Please design the dust seal between a compressor's door and its control panel. One goes into each machine, so 1,500 a year.

The controls sit on a flat steel wall behind the door. A plastic surround lines the door's window and reaches back toward that wall. Its rear rim is a rectangle 298.6 × 68.6 mm outside, with corners of 7.3 mm radius and a wall 2 mm thick. With the door shut the rim stops 5 mm from the steel, and the seal has to fill that gap all round.

Take the rim's centre as datum. Inside it are a controller bezel, 160 × 60 mm, on the centre, and the stop button's 60 × 60 mm flange, with corners of 4 mm radius, 114 mm to one side. Outside it, screw heads 12 mm across stand 163.5 mm to the left and right. The door opens often, and the room is dusty and up to 40 °C.

The seal has to meet a thin rim all the way round and recover each time the door opens. A closed frame of sponge, die cut from sheet in one piece, has no joints for dust to pass. It is glued to the steel wall, so it stays put when the door swings away.

- **Thickness:** 7 mm free. The 5 mm gap squeezes it by 2 mm, which leaves some reserve if the door sits slightly out.
- **Width:** 6 mm under a 2 mm rim. About 2 mm of sponge remains on either side for a door that hangs a little off centre.
- **Inside:** 291 × 61 mm. It clears the 60 mm high bezel and flange by 0.5 mm above and below, and the flange's outer side by 1.5 mm.
- **Outside:** 303 × 73 mm, which ends 6 mm before the screw heads.

The part in build123d (millimetres):

```python
"""Window seal."""

from build123d import *

CUT = Mode.SUBTRACT


def about(size):
    return -size / 2, size / 2


DOOR_WINDOW = (296, 66)
WINDOW_SEAL = (6, 7)


def oblong(plane, us, vs, radius=0):
    with BuildSketch(plane) as sketch:
        with Locations((sum(us) / 2, sum(vs) / 2)):
            if radius:
                RectangleRounded(us[1] - us[0], vs[1] - vs[0], radius)
            else:
                Rectangle(us[1] - us[0], vs[1] - vs[0])
    return sketch.sketch


def block(xs, ys, zs, radius=0, taper=0, mode=Mode.ADD):
    """A box from zs[0] to zs[1], with rounded upright edges."""
    extrude(oblong(Plane.XY.offset(zs[0]), xs, ys, radius), zs[1] - zs[0], taper=taper, mode=mode)


def make_frame_seal(size, width, thickness):  # a sponge frame under a rim of that size
    with BuildPart() as part:
        block(*(about(side + width) for side in size), (0, thickness), 4 + width)
        block(*(about(side - width) for side in size), (0, thickness), 4, mode=CUT)
    return part.part


result = make_frame_seal([side + 1 for side in DOOR_WINDOW], *WINDOW_SEAL)
```
